Two of these, 40 mm apart, fix a lower-leg tube in the fork below a powered knee. Each machine has two legs, so 1,200 are needed a year.

The stack, from the inner side:
- lever, 10 mm thick
- shim ring, 2 mm
- tube, 50 mm wide with 4 mm walls
- shim ring, 2 mm
- outer plate, 6 mm thick, lightly loaded
- flanged M8 lock nut

The lever passes an estimated 480 Nm into the tube, coming and going at every stride, through this pair alone. There must be no play between lever, tube and fastener. The nut has to clamp the whole stack. The patient's leg lies next to the inner side, so no more than 3 mm may stand out there.

480 Nm over 40 mm puts 12 kN on each fastener. A clamped bolt in clearance holes would creep under a changing load, so this one is a press fit: a ground body of 18.04 mm through the lever and both tube walls.

From the lever's middle to the middle of the tube's near wall is 9 mm. That gives 12 kN × 9 mm / 573 mm³ = 188 MPa in bending, a fair load for 42CrMo4. The near wall takes 12 × 55 / 46 = 14.3 kN, or 199 MPa over 18 × 4 mm.

The outer plate carries little, so a spigot of 13.97 mm is enough for it, followed by M8. The body ends 0.5 mm short of the plate, so the nut clamps the stack and not the shoulder.

The body's leading end has a lead-in 1 mm long at 15° to the axis, down to 17.5 mm. A sharp edge there, 0.04 mm larger than the 18 mm holes that it is pressed into, would shave them, the far wall's most of all, and leave play. The body stands 1.5 mm past the tube, so the lead-in starts 0.5 mm beyond the far wall, and both walls keep their full fit.

The head is a disc 24 mm across and only 2 mm thick. The piece is zinc plated before the body is ground. The body then stays bare, because plating would spoil the fit.

The model, in CadQuery:

```python
"""Shank bolt. Pressed through the knee lever and both side walls of the shank; its spigot carries the outer plate."""

import cadquery as cq

LEAD_IN = 0.5
PLAY = 0.5
KNEE_GAP = 54
KNEE_LEVER_T = 10
SHANK_BOLT_D, SHANK_BOLT_HEAD, SHANK_THREAD = 18, (24, 2), 12  # fitted bolts carry the knee's moment into the shank, which has no weld
KNEE_SPIGOT_D, KNEE_SPIGOT_L, SPIGOT_PLAY = 14, 3.5, 0.03  # in the outer plate
STUD_FIT = 0.04
STUD_RELIEF = 2.5
PRESS_LEAD_D, PRESS_LEAD = 17.5, 1  # the body's leading end, 15 degrees to the axis, so that it does not shave its holes

full = KNEE_LEVER_T + KNEE_GAP - PLAY - PRESS_LEAD  # the body's length at full diameter

head_r, head_top = SHANK_BOLT_HEAD[0] / 2, SHANK_BOLT_HEAD[1]
body_r = (SHANK_BOLT_D + STUD_FIT) / 2
spigot_r = (KNEE_SPIGOT_D - SPIGOT_PLAY) / 2
relief_r, thread_r = 6 / 2, 8 / 2  # M8 with its relief

body_top = head_top + full
lead_top = body_top + PRESS_LEAD
spigot_top = lead_top + KNEE_SPIGOT_L + PLAY
relief_top = spigot_top + STUD_RELIEF
top = relief_top + SHANK_THREAD

bolt = (
    cq.Workplane("XZ")
    .polyline([
        (0, 0),
        (head_r - LEAD_IN, 0),
        (head_r, LEAD_IN),
        (head_r, head_top),
        (body_r, head_top),
        (body_r, body_top),
        (PRESS_LEAD_D / 2, lead_top),
        (spigot_r, lead_top),
        (spigot_r, spigot_top),
        (relief_r, spigot_top),
        (relief_r, relief_top),
        (thread_r, relief_top),
        (thread_r, top - LEAD_IN),
        (thread_r - LEAD_IN, top),
        (0, top),
    ])
    .close()
    .revolve(360, (0, 0), (0, 1))
)

result = bolt
```
